Each finger of our robot hand swings on one pin at its knuckle. Measured from the finger's middle plane, the palm's two ears carry lined bushes of 3.03 mm bore, from 2.7 to 5.7 mm out on each side. The finger's cheeks lie outside them, from 5.8 to 7.9 mm, with reamed holes of 2.99 mm and a flat on the outside.

The pin turns with the finger, through 83°. At full grip the joint carries 430 N, shared by both sides. Knocks and years of reversing must not let it creep out. The neighbouring finger's knuckle is 20.5 mm away, so stay within 10.2 mm of the middle plane. A dealer has to be able to take it out again. 600 a year.

Each side carries 215 N from the middle of a bush to the middle of a cheek, 2.65 mm apart. That bends a 3 mm pin with 570 N mm, or about 215 MPa. Hardened 42CrMo4 bears it with plenty in hand, and a smooth ground pin is kind to the bush linings.

The pin is pressed 0.01 mm tight into the cheeks, so it turns in the bushes and not in the aluminium. I don't trust that light fit alone. One end has a 5 mm head, 0.7 mm thick, and the other a 2.3 mm groove for a standard clip, 15.95 mm from the head. The clip gets 0.15 mm of end play over the 15.8 mm across the cheeks. The pin is 17.45 mm long under its head, so its tail ends about 9.6 mm from the middle plane, inside the limit.

A 0.2 mm chamfer starts it into the holes. It is turned, hardened and ground, and gets a thin bronze coat.

The part in CadQuery (millimetres):

```python
"""Knuckle pin. The underside of its head is at z = 0 and the shank runs toward -z; the finger's middle plane is at z = -7.9."""

import cadquery as cq

BIG_PIN = 3
PLAY = 0.05
CLIPS = {1.5: (4, 0.4), 1.9: (4.5, 0.5), 2.3: (6, 0.6)}  # DIN 6799, by its groove: outside, thickness
CHEEK_SEAT = 7.9

HEAD_T, PIN_CHAMFER, END_PLAY = 0.7, 0.2, 0.15
KNUCKLE_PIN = dict(d=BIG_PIN, grip=2 * CHEEK_SEAT, head=5, clip=2.3, tail=0.85)


def headed_pin(d, length, head, thick=HEAD_T):
    return (
        cq.Workplane("XY")
        .circle(head / 2)
        .extrude(thick)
        .union(cq.Workplane("XY").circle(d / 2).extrude(-length))
        .faces("<Z or >Z")
        .edges()
        .chamfer(PIN_CHAMFER)
    )


def clip_groove(pin):
    """Where the groove begins and ends, and the pin's length, all from the head."""
    start = pin["grip"] + END_PLAY
    end = start + CLIPS[pin["clip"]][1] + PLAY
    return start, end, end + pin["tail"]


pin = KNUCKLE_PIN

start, end, length = clip_groove(pin)
groove = (
    cq.Workplane("XY", origin=(0, 0, -end))
    .circle((pin["d"] + 1) / 2)
    .circle(pin["clip"] / 2)
    .extrude(end - start)
)

result = headed_pin(pin["d"], length, pin["head"]).cut(groove)
```
